A wing's aileron is made in two lengths, glued end to end at y 440. This is the outer length, which also takes the drive from the servo.

Requirements (datum at the nose station on the boom's axis, x aft, y right):

- Hinge line from x 424 at y 440 to x 414.5 at y 560, midway between the skins.
- Wing section Eppler 205, set at 1.3°, leading edge at z 21; chord 183 and 163, trailing edge at x 472 and 461 at those stations.
- The wing is cut 6 mm ahead of the hinge line, and its fixed end face is at y 560.
- It turns 25° each way on a fixed 3 mm carbon rod, in a flanged brass bush at its outer end: 4 mm outside, 5 long, flange 5 x 0.5.
- A horn 2 mm thick enters from below at y 458.8, its foot 3.5 to 14.5 behind the hinge line and reaching 1.5 above it. The link pulls 16 mm below the hinge with up to 14 N.
- Low weight matters. Six a year.

The rod carries the surface, so the body can be a hollow PLA shell of one bead, drawn 0.5 mm. It stands on its inner end to print, 119 mm high.

The nose is round about the hinge line, with a radius near 4.8 mm. It keeps about 1.2 mm from the wing through the whole 25° each way. A web closes the nose behind the rod, so the 3.3 mm bore runs in solid material.

The bush sits in a 4.1 mm seat, close enough to locate it while glued, with a recess for its flange. The outer end stops 0.8 mm short of the fixed wing.

The horn's pull, 14 N on a lever of 14.5 mm at full throw, is 0.2 N m. A thin skin would buckle under that, so the body is solid for 1.8 mm on each side of the horn's slot, which has 0.2 mm for glue.

The model, in CadQuery:

```python
"""Right outer aileron."""

import math
import cadquery as cq

BOND, SEAM = 0.2, 0.1  # glue lines: in a seat, and between two flat ends
SLIDE = 0.3  # play of a tube in its bore
SNUG = 0.1  # play of a glued pin or bush that locates something
SKIN = 0.5  # wing and fin skins, webs and sleeves: one bead, laid 0.4 wide
WALL = 0.9  # two beads
RIB = 0.6  # ribs and frames at the seams: two layers
EDGE = 0.8  # trailing edges
FAR = 400  # reach of a cut that goes right through
E205_UPPER = [(1, 1.6), (4, 3.5), (10, 5.55), (20, 7.45), (34, 8.2), (50, 7.15), (70, 4.5), (85, 2.3), (100, 0)]  # Eppler 205
E205_LOWER = [(1, -1.2), (4, -1.85), (10, -2.3), (20, -2.45), (34, -2.2), (50, -1.75), (70, -1.15), (85, -0.65), (100, 0)]
ROOT_Y, PANEL_Y, TIP_Y = 150, 310, 580
SPLIT_Y = 440  # the outer wing is longer than the printer is high, so it has a seam in line with the aileron's
ROOT_X, TIP_X, ROOT_CHORD, TIP_CHORD, WING_Z = 269, 299, 230, 160, 21
WING_DROP = 2.2  # incidence: per cent of the chord
AILERON_END_Y = 560
AILERON_HINGE_X = (435, 414.5)
END_GAP = 0.8
AILERON_ROD_D = 3
BAY_Y = 446
BUSH_WALL = 0.5
BUSH_L = 5
BUSH_RIM = 0.5
BUSH_FLANGE = 0.5
BUSH_FLOAT = 0.2
ARM_Z = 12
ARM_T = 1.8
HORN_T, HORN_FOOT, HORN_SINK = 2, (3.5, 14.5), 1.5


def curve(knots, values):
    """The natural cubic spline through the values, as a function."""
    steps = [b - a for a, b in zip(knots, knots[1:])]
    slopes = [(b - a) / h for a, b, h in zip(values, values[1:], steps)]
    rows = [(0, 0)]
    for k in range(1, len(steps)):
        pivot = 2 * (steps[k - 1] + steps[k]) - steps[k - 1] * rows[-1][0]
        rows.append((steps[k] / pivot, (6 * (slopes[k] - slopes[k - 1]) - steps[k - 1] * rows[-1][1]) / pivot))
    bends = [0]
    for factor, rest in reversed(rows):
        bends = [rest - factor * bends[0]] + bends

    def at(t):
        k = min(max(sum(knot <= t for knot in knots) - 1, 0), len(steps) - 1)
        b = (t - knots[k]) / steps[k]
        a = 1 - b
        return a * values[k] + b * values[k + 1] + ((a**3 - a) * bends[k] + (b**3 - b) * bends[k + 1]) * steps[k] ** 2 / 6

    return at


def profile(upper, lower, length):
    """Height of a round-nosed section at s, which runs from -1 (lower trailing edge) to 1 (upper); s squared is the share of the length."""
    knots = [-math.sqrt(x / length) for x, _ in reversed(lower)] + [0] + [math.sqrt(x / length) for x, _ in upper]
    return curve(knots, [z for _, z in reversed(lower)] + [0] + [z for _, z in upper])


def spread(first, last, count):
    return [first + (last - first) * k / (count - 1) for k in range(count)]


def between(t, knots, values):
    return values[0] + (values[1] - values[0]) * ((t - knots[0]) / (knots[1] - knots[0]))


def inset(points, by):
    """A line of points moved to its right."""
    moved = []
    for k, (u, v) in enumerate(points):
        a, b = points[max(k - 1, 0)], points[min(k + 1, len(points) - 1)]
        length = math.dist(a, b)
        moved.append((u + by * (b[1] - a[1]) / length, v - by * (b[0] - a[0]) / length))
    return moved


def peg(start, way, d, length):
    """A cylinder from a point along a direction."""
    return cq.Workplane(obj=cq.Solid.makeCylinder(d / 2, length, start, way))


E205 = profile(E205_UPPER, E205_LOWER, 100)
SOLID_TAIL = 6


def wing_foil(s):
    return E205(s) - WING_DROP * s * s


def foil_point(chord, s, depth=0.0):
    """A point (x, z) of a section whose leading edge is at the origin, depth under its skin."""
    return inset([(chord * t * t, chord * wing_foil(t) / 100 + EDGE / 2 * t * abs(t)) for t in (s - 1e-4, s, s + 1e-4)], depth)[1]


def wing_at(y):
    """Leading edge and chord of the wing at y."""
    return [between(y, (ROOT_Y, TIP_Y), ends) for ends in ((ROOT_X, TIP_X), (ROOT_CHORD, TIP_CHORD))]


def hinge_point(x, y):
    """Half way between the skins."""
    nose, chord = wing_at(y)
    s = math.sqrt((x - nose) / chord)
    return cq.Vector(x, y, WING_Z + chord * (wing_foil(s) + wing_foil(-s)) / 200)


AILERON_HINGE = [hinge_point(x, y) for x, y in zip(AILERON_HINGE_X, (PANEL_Y, AILERON_END_Y))]
AXIS = (AILERON_HINGE[1] - AILERON_HINGE[0]).normalized()


def on_hinge(y):
    return between(y, (PANEL_Y, AILERON_END_Y), AILERON_HINGE)


def flap_section(y, depth=0.0):
    """The aileron's section at y: round-nosed, or the room inside its skin."""
    nose, chord = wing_at(y)
    web = ((AILERON_ROD_D + SLIDE) / 2 + WALL) * bool(depth)  # the rod's bore lies against a web
    start = on_hinge(y).x + web - nose
    first, last = (math.sqrt(x / chord) for x in (start, chord - SOLID_TAIL * bool(depth)))
    lower, upper = ([foil_point(chord, s, depth) for s in spread(a, b, 6)] for a, b in ((-last, -first), (first, last)))
    low, high = lower[-1], upper[0]
    section = cq.Workplane("XZ", origin=(nose, y, WING_Z)).spline(lower, parameters=list(range(6)))
    if depth:
        section = section.lineTo(*high)
    else:
        middle = ((low[0] + high[0]) / 2 - math.dist(low, high) / 2, (low[1] + high[1]) / 2)
        section = section.threePointArc(middle, high)
    return section.spline(upper, parameters=list(range(6))).close().val()


def flap_loft(ys, depth=0.0):
    return cq.Workplane(obj=cq.Solid.makeLoft([flap_section(y, depth) for y in ys], True))


AILERON_HORN_Y = BAY_Y + ARM_Z + ARM_T - HORN_T / 2
HORN = on_hinge(AILERON_HORN_Y)

# Where the flange of the outer bush lies. The fixed face there stands askew to the hinge.
SKEW = (AILERON_ROD_D / 2 + BUSH_WALL + BUSH_RIM) * abs(AXIS.x) / AXIS.y
BUSH = on_hinge(AILERON_END_Y) - AXIS * (BUSH_FLOAT + SKEW)
INWARD = AXIS * -1

ys = (SPLIT_Y + SEAM / 2, AILERON_END_Y - END_GAP)
seat = AILERON_ROD_D + 2 * BUSH_WALL + SNUG

room = (
    flap_loft((ys[0] + RIB, ys[1] - WALL), SKIN)
    .cut(peg(BUSH, INWARD, seat + 2 * WALL, BUSH_L + 2 * WALL))
    .cut(cq.Workplane("XY").box(FAR, HORN_T + 4, FAR).translate(HORN))
)

horn_slot = (
    cq.Workplane("XY")
    .rect(HORN_FOOT[1] - HORN_FOOT[0] + 2 * BOND, HORN_T + 2 * BOND)
    .extrude(-FAR)
    .translate(HORN + cq.Vector(sum(HORN_FOOT) / 2, 0, HORN_SINK + BOND / 2))
)

# A round nose on the hinge rod, a hollow body, a seat for a bush and a slot for the horn
result = (
    flap_loft(ys)
    .cut(room)
    .cut(peg(on_hinge(ys[0] - 5), AXIS, AILERON_ROD_D + SLIDE, FAR))
    .cut(peg(BUSH, INWARD, seat, BUSH_L + SLIDE))
    .cut(peg(BUSH, INWARD, seat + 2 * BUSH_RIM + SLIDE, BUSH_FLANGE + SLIDE))
    .cut(horn_slot)
)
```
